This bracket holds a long boom on the deck of a spacecraft model, and comes off with it. x runs along the boom from the spin axis, y across, z up from the deck.

The boom is a 2.4 mm tube on z = 6, y = 0, glued in with its end at x = 23.5. A sleeve may catch its far end, x = 161.5, with 2 N from any side.

Two metal posts, 3.6 mm in diameter, rise to z = 1.4 at (10, -5.2) and (27, -5.2). On each stands a metal bush of 3.6 mm, with a 5 mm flange whose underside is at z = 3.8. Screws clamp bush to post; the bracket is glued to the bushes and must stay out of that grip.

A 14 mm post stands on the spin axis, instruments begin at y = -10, and a rolled edge 2.5 mm high begins at x = 33. 24 a year.

A snag puts about 266 N mm on the boom's seat. I give the tube a bore of 2.5 mm, 10 mm deep, so the moment becomes about 40 N near each end. Black resin suits a shape with this many directions. It is printed mouth up, and the bore is then drilled to size.

The bore lies in a cone that grows from 4 mm at the mouth to 5 mm at the back. A web 3.6 mm wide stands under it and stops at x = 32.5, short of the rolled edge. A 3 mm rib runs from the bore's inner end to the lug at x = 10, because that lug holds the boom's tail.

The lugs are 6.8 mm across and 3.4 mm high, from z = 0.4 to the flanges. The gap below keeps the bracket off the deck, so the clamped metal alone sets its height. One seat is a round 3.8 mm hole. The other is widened at the bottom to a slot of 4.2 mm along x, which takes up error in the posts' spacing.

The model, in FreeCAD:

```python
"""Boom socket. Two screws hold it on its nuts, so that the boom comes off for packing or repair; x is the distance from the spin axis, z = 0 its underside."""

import FreeCAD as App
import Part
from FreeCAD import Vector

GLUE = 0.1  # play on the diameter of a machined seat that is glued
CUT_PLAY = 0.4  # usual play where a laser-cut or printed face is one side of the fit
KEY_PLAY = 0.2  # play of a printed tenon, peg or dowel that aims its piece
LEAD_IN = 0.3
DRUM_L = 30.5
DECK_T = 1
DECK_Z = DRUM_L + DECK_T
BOOM_Z = 37.5
SOCKET_R, SOCKET_MOUTH_D, SOCKET_BACK_D = 33.5, 4, 5
SOCKET_L, SOCKET_DEPTH = 12, 10
WEB_W, WEB_TOE_R, RIB_W = 3.6, 32.5, 3
BOOM_D = 2.4
HEEL_R, TOE_R, LUG_SIDE = 10, 27, -5.2  # the two screws lie on a line along the boom, so that a snag doesn't roll the socket on them
LUGS = ((HEEL_R, LUG_SIDE), (TOE_R, LUG_SIDE))
LUG_D, LUG_H = 6.8, 3.4
SOCKET_LIFT = 0.4  # the socket stands on the nuts alone, this far clear of the deck
DOWEL_D, DOWEL_H, DOWEL_GAP = 3.6, 1, 0.3  # each nut's barrel rises through the deck into its lug, as a dowel
UP = Vector(0, 0, 1)


def make_bore(d, depth):
    """The room of a bore that rises from z = 0, with the lead-in at its mouth."""
    lead_in = Part.makeCone(d / 2 + LEAD_IN, d / 2, LEAD_IN)
    return Part.makeCylinder(d / 2, depth).fuse(lead_in).removeSplitter()


def make_slot(length, width, depth):
    """The room of a slot along x that rises from z = 0, centred on the origin."""
    a, r = (length - width) / 2, width / 2
    outline = Part.Wire([
        Part.LineSegment(Vector(-a, -r, 0), Vector(a, -r, 0)).toShape(),
        Part.Arc(Vector(a, -r, 0), Vector(a + r, 0, 0), Vector(a, r, 0)).toShape(),
        Part.LineSegment(Vector(a, r, 0), Vector(-a, r, 0)).toShape(),
        Part.Arc(Vector(-a, r, 0), Vector(-a - r, 0, 0), Vector(-a, -r, 0)).toShape(),
    ])
    return Part.Face(outline).extrude(UP * depth)


height, back, seat_d = BOOM_Z - DECK_Z - SOCKET_LIFT, SOCKET_R - SOCKET_L, DOWEL_D + KEY_PLAY
heel = Vector(*LUGS[0], 0)
rib = Vector(SOCKET_R - SOCKET_DEPTH, 0, 0) - heel
socket = Part.makeCone(SOCKET_BACK_D / 2, SOCKET_MOUTH_D / 2, SOCKET_L, Vector(back, 0, height), Vector(1, 0, 0))

# Web under the cone, and the rib to the heel
web = Part.makeBox(WEB_TOE_R - back, WEB_W, height, Vector(back, -WEB_W / 2, 0))
along = rib * (1 / rib.Length)
across = along.cross(UP)
corners = [(0, 0), (rib.Length, 0), (rib.Length, height + BOOM_D / 2), (LUG_D / 2, LUG_H), (0, LUG_H)]
points = [heel - across * (RIB_W / 2) + along * x + UP * z for x, z in corners]
rib_wall = Part.Face(Part.makePolygon(points + points[:1])).extrude(across * RIB_W)

# Lugs
lugs = [Part.makeCylinder(LUG_D / 2, LUG_H, Vector(x, y, 0)) for x, y in LUGS]
points = [
    Vector(TOE_R - LUG_D / 2, LUG_SIDE, 0),
    Vector(TOE_R + LUG_D / 2, LUG_SIDE, 0),
    Vector(WEB_TOE_R, -WEB_W / 2, 0),
    Vector(back, -WEB_W / 2, 0),
]
toe_foot = Part.Face(Part.makePolygon(points + points[:1])).extrude(UP * LUG_H)
socket = socket.multiFuse([web, rib_wall, toe_foot] + lugs).removeSplitter()

bore = make_bore(BOOM_D + GLUE, SOCKET_DEPTH)
bore.Placement = App.Placement(Vector(SOCKET_R, 0, height), App.Rotation(Vector(0, 1, 0), -90))
socket = socket.cut(bore)

# Seats of the sleeves; below the heel's, a slot that points at the toe's takes its dowel
for x, y in LUGS:
    socket = socket.cut(Part.makeCylinder(seat_d / 2, LUG_H, Vector(x, y, 0)))
socket = socket.cut(make_slot(seat_d + CUT_PLAY, seat_d, DOWEL_H + DOWEL_GAP).translated(heel))

result = socket
Part.show(result)
```
